Hold a stub antenna on the rear deck of a racing quadcopter, leaning back 45°. Datum: deck's top face, x rearward from the craft's centre.

The antenna's axis leaves the deck at x = 18.5. Along that axis the stem is 2.6 mm across up to 7 mm, then 3.8 mm up to 13.2 mm; an 11 mm cap starts at 14 mm and is 8.6 mm tall. Its lead ends in a plug 2.6 x 1.9 mm, which must pass through the mount and down through the deck.

The deck is 2 mm thick. It has a window 8 x 7.6 mm with 1 mm corners, centred at x = 18, and an M2 screw that rises 3 mm above it at x = 27. Screw heads 3.8 mm across stand at (27, ±10).

Customers knock the cap sideways with 10 N. Antenna and mount are replaced together. 300 a year, so no moulds; 60 °C in storage.

One screw alone would let the mount turn, so a key in the deck's window takes the twist. It is 7.7 x 7.3 mm, with 0.15 mm of play a side, and has a 3.2 mm slot for the lead. The screw goes into a 3 mm heat-set insert.

The knock acts 12.9 mm above the deck. With the base about 6 mm wide each side at the screw, the screw sees 10 x 12.9 / 6.1 = 21 N. The tube is 6 mm across; without help it would see about 7 MPa, and a 5.4 mm web behind it takes much of that. The base clears the screw heads by 2 mm.

The bore steps at 7 mm to seat the antenna's shoulder. Below the step, a 3 x 2.3 mm way lets the plug through first, and the stem is then bonded in, since both are changed together.

PETG stands the heat. The flat rear face is the printing base.

The part in build123d (millimetres):

```python
"""Antenna mount."""

import math
from build123d import *

M2_CLEAR = 2.2
INSERT_D, INSERT_L = 3, 3  # heat-set inserts
LEAD_IN = 0.3  # chamfers the foot of the key, and widens the stem's bore at the step
PLAY = 0.15  # a side, where a printed piece slips over another
TOP_T = 2
WINDOW_X, WINDOW_L, WINDOW_W, WINDOW_R = 18, 8, 7.6, 1  # takes the key of the antenna mount
ANTENNA_X, ANTENNA_LEAN = 18.5, 45  # where its axis leaves the top plate
STEM_D = 2.6
SLEEVE_D = 3.8
SLEEVE_AT = 7
MOUNT_PLAN = [(12.3, 6.2), (17, 8.6), (20.6, 6.4), (30, 6)]
MOUNT_T, MOUNT_RISE, MOUNT_TUBE_D, MOUNT_TUBE_L, MOUNT_WEB = 1.3, 4, 6, 13.2, 5.4
KEY_GAP, MOUNT_SCREW_X = 3.2, 27  # a key in the window, slotted for the lead, and a screw from below hold the mount
PLUG_WAY = (3, 2.3)  # the antenna's U.FL plug is threaded through the mount ahead of the stem
UP = (Align.CENTER, Align.CENTER, Align.MIN)
DOWN = (Align.CENTER, Align.CENTER, Align.MAX)


def mirrored(half):
    """The corners of one half, followed by their images across the first axis."""
    return [*half, *((a, -b, *r) for a, b, *r in reversed(half))]


def outline(corners, plane=Plane.XY):
    """A sketch through corners (x, y) or (x, y, radius)."""
    with BuildSketch() as sketch:
        with BuildLine():
            Polyline([c[:2] for c in corners], close=True)
        make_face()
        for x, y, *radius in corners:
            if radius:
                fillet(sketch.vertices().sort_by_distance((x, y, 0))[0], radius[0])
    face = sketch.face()
    return plane * (face if face.normal_at().Z > 0 else -face)


ANTENNA_WAY = (math.sin(math.radians(ANTENNA_LEAN)), 0, math.cos(math.radians(ANTENNA_LEAN)))

axis = Plane((ANTENNA_X, 0, 0), x_dir=(0, 1, 0), z_dir=ANTENNA_WAY)
front, rear = MOUNT_PLAN[0][0], MOUNT_PLAN[-1][0]
ridge = [(front + 5, MOUNT_WEB / 4), *((x, MOUNT_WEB / 2) for x in (front + 7.5, front + 10, rear))]
with BuildPart() as mount:
    with BuildSketch():
        with Locations((WINDOW_X, 0)):
            RectangleRounded(WINDOW_L - 2 * PLAY, WINDOW_W - 2 * PLAY, WINDOW_R - PLAY)
    extrude(amount=LEAD_IN - TOP_T)
    chamfer(mount.edges().group_by(Axis.Z)[0], LEAD_IN)
    with Locations((WINDOW_X, 0)):
        Box(WINDOW_L, KEY_GAP, TOP_T, align=DOWN, mode=Mode.SUBTRACT)
    extrude(outline(mirrored(MOUNT_PLAN)), MOUNT_T)
    loft([outline(mirrored(MOUNT_PLAN), Plane.XY.offset(MOUNT_T)), outline(mirrored(ridge), Plane.XY.offset(MOUNT_RISE))], ruled=True)
    with Locations(axis.offset(MOUNT_TUBE_D / 2)):
        Cylinder(MOUNT_TUBE_D / 2, MOUNT_TUBE_L - MOUNT_TUBE_D / 2, align=UP)
    tip = axis.from_local_coords((0, 0, MOUNT_TUBE_L))
    web = [(ANTENNA_X + MOUNT_T, MOUNT_T), (rear, MOUNT_T), (rear, tip.Z - (rear - tip.X)), (tip.X, tip.Z)]
    extrude(outline(web, Plane.XZ), MOUNT_WEB / 2, both=True)
    with Locations((MOUNT_SCREW_X, 0)):
        Cylinder(INSERT_D / 2, INSERT_L, align=UP, mode=Mode.SUBTRACT)
        Cylinder(M2_CLEAR / 2, INSERT_L + 0.6, align=UP, mode=Mode.SUBTRACT)
    with Locations(axis.offset(-STEM_D / 2 - PLAY)):
        Cylinder(STEM_D / 2 + PLAY, MOUNT_TUBE_L, align=UP, mode=Mode.SUBTRACT)
        Box(*PLUG_WAY, MOUNT_TUBE_L, align=UP, mode=Mode.SUBTRACT)
    with Locations(axis.offset(SLEEVE_AT)):
        Cylinder(SLEEVE_D / 2 + PLAY, MOUNT_TUBE_L, align=UP, mode=Mode.SUBTRACT)
        Cone(STEM_D / 2, STEM_D / 2 + PLAY + LEAD_IN, 3 * LEAD_IN, align=DOWN, mode=Mode.SUBTRACT)  # leads plug and stem past the shoulder
    with Locations(axis.offset(MOUNT_TUBE_L)):
        Cone(SLEEVE_D / 2 - LEAD_IN, SLEEVE_D / 2 + 2 * LEAD_IN, 3 * LEAD_IN, mode=Mode.SUBTRACT)

result = mount.part
```
